- Carries a switch-tripping dog below a moving press platen, so that the limit switches can sit inside the cabinet. Make 300 a year.
- Datum: platen's underside, at home position.
- The platen has an M5 through thread, 17 deep, on the rod's axis. A screw from above already fills its upper 9.5.
- From 56 to 101 below, the rod runs in 9 mm holes through fixed plates. It travels 29 up and 4.5 down.
- The dog is 16 long with an 8.1 bore and an M4 side screw. Its middle sits 143 below the datum and needs a few millimetres of setting either way.
- Switch rollers push the dog sideways; allow 2 N.
- A circuit board lies 207 below.
- It can be put in only from below, through the plates, and drops of electrolyte may run down it. Until the guard is on, a hand reaches the gap between platen and plates from the side.

The dog's bore asks for an 8 mm rod, which leaves 0.5 all round in the plates' holes. Stiffness is ample: 2 N at 143 bends it by 2 × 143³ / (3 × 193,000 × 201) = 0.05 mm, too little to shift a switching point.

The dog ends 151 below the platen. A length of 157 lets it be set 6 lower and stays far above the circuit board. On top, an M5 stud 7 long uses the free 7.5 of the platen's thread without touching the screw above. A neck of 3.8 x 1.5 under the thread lets the rod's shoulder pull up square against the platen.

It goes in from below, through the plates, so the lower end has a screwdriver slot 1.2 wide and 2 deep. Bright bar of 303 stainless turns easily and, once passivated, needs no plating that could rub off in the holes. The slot is the only milled feature.

A bare rod would lead drops of electrolyte through the plates' holes and onto the circuit board, 50 below its end. So an EPDM washer of 7 bore, 20 outside and 2 thick grips the rod 20 below the platen. It sheds the drops onto the upper plate, 5.5 outside the hole's edge, where they must be wiped up before they pool, and stays 29.5 clear of that plate, which comes no nearer than 51.5 to the platen.

The washer can't pass the plates, so it is held in the gap under the platen while the rod comes up through it. A 0.5 chamfer narrows the rod's shoulder to the washer's bore, so that the edge doesn't cut the rubber, and leaves a ring from 5 to 7 to seat on the platen.

CAD program (CadQuery, mm):

```python
"""Trip rod."""

import cadquery as cq

EDGE = 0.5
ROD_D = 8
ROD_L = 157
ROD_STUD_L = 7
ROD_NECK_D = 3.8
ROD_NECK_W = 1.5
ROD_SLOT_W = 1.2
ROD_SLOT_H = 2

rod = (
    cq.Workplane("XY", origin=(0, 0, -ROD_L))
    .circle(ROD_D / 2)
    .extrude(ROD_L)
    .faces("<Z or >Z")  # the upper chamfer leads the rod into its EPDM washer
    .chamfer(EDGE)
    .faces(">Z")
    .workplane()
    .circle(ROD_NECK_D / 2)
    .extrude(ROD_NECK_W)  # thread relief
    .faces(">Z")
    .workplane()
    .circle(5 / 2)
    .extrude(ROD_STUD_L - ROD_NECK_W)
    .faces(">Z")
    .chamfer(EDGE)
)

# screwdriver slot
slot = cq.Workplane("XY", origin=(0, 0, -ROD_L)).rect(2 * ROD_D, ROD_SLOT_W).extrude(ROD_SLOT_H)

result = rod.cut(slot)
```
